A laser gantry's hood needs its fixed rear part, which closes the back and carries the rear half of the lid's hinges. Datum: the upper rear edge of the rear beam, at mid-width.

- The beam is 50 mm high, with M4 threads in its rear face 25 mm down, at x = 0, ±500 and ±1000.
- Stays at x = 0 and ±909 rise against the rear plane and run forward at a height of 198 mm. They have M4 threads for the hinges 143 mm forward, 18 mm to either side of each stay's middle.
- The lid's rear edge is 164.5 mm forward, its top at 199 mm.
- End walls, 1.5 mm thick, close the hood at x = ±1100.
- The first mirror, at x = -1030, 80 mm forward and 62 mm up, needs hand access from behind.
- An M5 earth point is needed at x = 1040, 90 mm forward.

Gas struts push on each outer hinge with up to 180 N. 120 a year.

It is one 2200 mm long piece of 1 mm DC01, laser-cut, folded twice and painted. The wall starts 43 mm below the beam's top, so it covers most of the beam, and rises to 199 mm. The top runs 161.5 mm forward, which leaves a 3 mm gap to the lid.

A bare 1 mm edge would flex under the struts' 180 N. The front is therefore folded down into a 35 mm lip, which is welded to both end walls and stiffens the top between the hinges. It stops 1.5 mm short at each end to make room for those walls.

Five 4.5 mm holes fix the wall to the beam; six more pass the hinge screws through to the stays. A 120 x 100 mm hatch, centred at x = -1025 and 75 mm up, opens onto the mirror. Four 5.4 mm holes around it take clinch nuts for a cover. A 5 mm hole takes the earth stud.

CAD program (build123d, mm):

```python
"""Hood back. y runs to the rear and z up; the brief's datum lies at y = 410, z = 0."""

from build123d import *

Y = Vector(0, 1, 0)
Z = Vector(0, 0, 1)
BOTH = (1, -1)  # right, left
CLEAR = {3: 3.4, 4: 4.5, 5: 5.5, 6: 6.6, 8: 9, 12: 13.5, 16: 17.5}
CLINCH_HOLE = {4: 5.4, 5: 6.4}
STUD_D = 5
SLOT = None  # in place of a corner radius: full round ends
HALF, SKIN = 1100, 1.5
LONG_R = 3  # inside the bends of long panels; other sheet is bent to a radius of its thickness
TOP = 792
OUTSIDE = HALF - SKIN
HG20 = dict(w=20, h=17.5, length=3460, screw=5, hole=6, sink=(9.5, 8.5), block=(44, 77, 30), lift=4.6, holes=(32, 36))
RAIL_TUBE = (40, 60, 6)
RAIL_SEAT = 0.5  # ground off the top of the tube under each of the gantry's rails
SHIM_T = 1.5  # shims under that tube
RAIL_Z = TOP + SHIM_T + RAIL_TUBE[1] - RAIL_SEAT
FOOT = (50, 60)
FOOT_TO = 410
FOOT_Z = RAIL_Z + HG20["block"][2]
BEAM_Z = FOOT_Z + FOOT[1]
BEAM_H = 50
BEAM_TOP, REAR_BEAM_Y = BEAM_Z + BEAM_H, FOOT_TO - BEAM_H
REAR_BEAM_SCREW = REAR_BEAM_Y + BEAM_H / 2
HOOD_T = 1
HOOD_TOP = 1192
HOOD_SKIRT = 950
BACK_LIP = 35  # welded to both hood ends, it carries the gas struts' thrust on the hinges
HINGE_Y = 247
HINGE_X = (-909, 0, 909)
HINGE_SCREWS = (18, 20)
HINGE_GAP = 1.5
BACK_SCREWS = (-1000, -500, 0, 500, 1000)
HATCH = (120, 100)
HATCH_AT = (-1025, 75)
HATCH_SCREWS = (90, 120)
GANTRY_EARTH_X = 1040
DECK_EARTH, LID_EARTH, HOOD_EARTH, FRONT_BEAM_EARTH, REAR_BEAM_EARTH = ((GANTRY_EARTH_X, y) for y in (320, 205, 320, 75, REAR_BEAM_SCREW))


def on(at, z_dir, x_dir=None):
    return Location(Plane(Vector(at), x_dir=x_dir, z_dir=z_dir))


def grid(pitch_x, pitch_y):
    return [(sx * pitch_x / 2, sy * pitch_y / 2) for sx in BOTH for sy in BOTH]


def block(x0, x1, y0, y1, z0, z1, mode=Mode.ADD):
    with Locations(((x0 + x1) / 2, (y0 + y1) / 2, (z0 + z1) / 2)):
        Box(abs(x1 - x0), abs(y1 - y0), abs(z1 - z0), mode=mode)


def rods(d, points, along, length, mode=Mode.ADD):
    with Locations(*[on(p, along) for p in points]):
        Cylinder(d / 2, length, align=(Align.CENTER, Align.CENTER, Align.MIN), mode=mode)


def holes(d, points, along, depth):
    rods(d, points, along, depth, Mode.SUBTRACT)


def outline(plane, corners):
    """A sketch through corners (x, y), or (x, y, radius) where they are rounded."""
    with BuildSketch(plane) as sketch:
        Polygon(*[c[:2] for c in corners], align=None)
        for c in corners:
            if len(c) > 2:
                fillet(sketch.vertices().sort_by_distance((c[0], c[1], 0))[0], c[2])
    return sketch.sketch


def rounded(plane, w, h, r, points=((0, 0),)):
    with BuildSketch(plane) as sketch:
        with Locations(*points):
            if r is SLOT:
                SlotOverall(max(w, h), min(w, h), rotation=90 * (h > w))
            else:
                RectangleRounded(w, h, r)
    return sketch.sketch


def sides(points, t, r=None):
    """Both faces of a sheet that lies to the left of a line through the points, bent to an inner radius of r, or of a point's third number."""
    p, inner = [Vector(*q[:2]) for q in points], [q[2] if len(q) > 2 else r or t for q in points]
    ways = [(b - a).normalized() for a, b in zip(p, p[1:])]
    near, far = [], []
    for q, r, a, b in zip(p, inner, ways[:1] + ways, ways + ways[-1:]):
        turn = a.cross(b).Z
        across = q + Z.cross(a + b) * (t / (1 + a.dot(b)))
        radii = ((), ()) if abs(turn) < 1e-9 else ((r + t,), (r,)) if turn > 0 else ((r,), (r + t,))
        near.append((q.X, q.Y, *radii[0]))
        far.append((across.X, across.Y, *radii[1]))
    return near, far


def folded(plane, points, t, r=None):
    near, far = sides(points, t, r)
    return outline(plane, near + far[::-1])


def about(centre, points):
    return [(centre[0] + x, centre[1] + y) for x, y in points]


HOOD_H = HOOD_TOP - BEAM_TOP
BACK_SKIN = [(FOOT_TO + HOOD_T, HOOD_SKIRT - BEAM_TOP), (FOOT_TO + HOOD_T, HOOD_H), (HINGE_Y + HINGE_GAP, HOOD_H), (HINGE_Y + HINGE_GAP, HOOD_H - BACK_LIP)]


def hinge_holes(side):
    return [(x + s * HINGE_SCREWS[0], HINGE_Y + side * HINGE_SCREWS[1], HOOD_H) for x in HINGE_X for s in BOTH]


with BuildPart() as back:
    extrude(folded(Plane.YZ, BACK_SKIN, HOOD_T, LONG_R), HALF, both=True)
    for s in BOTH:
        block(s * OUTSIDE, s * HALF, HINGE_Y, HINGE_Y + HINGE_GAP + LONG_R + HOOD_T, 0, HOOD_H, Mode.SUBTRACT)
    holes(CLEAR[4], hinge_holes(1), -Z, HOOD_T)
    holes(CLEAR[4], [(x, FOOT_TO, -BEAM_H / 2) for x in BACK_SCREWS], Y, HOOD_T)
    holes(STUD_D, [(*HOOD_EARTH, HOOD_H)], -Z, HOOD_T)
    extrude(rounded(Plane.XZ.offset(-FOOT_TO), *HATCH, 10, [HATCH_AT]), HOOD_T, dir=Y, mode=Mode.SUBTRACT)
    holes(CLINCH_HOLE[4], [(x, FOOT_TO, z) for x, z in about(HATCH_AT, grid(*HATCH_SCREWS))], Y, HOOD_T)

result = back.part
```
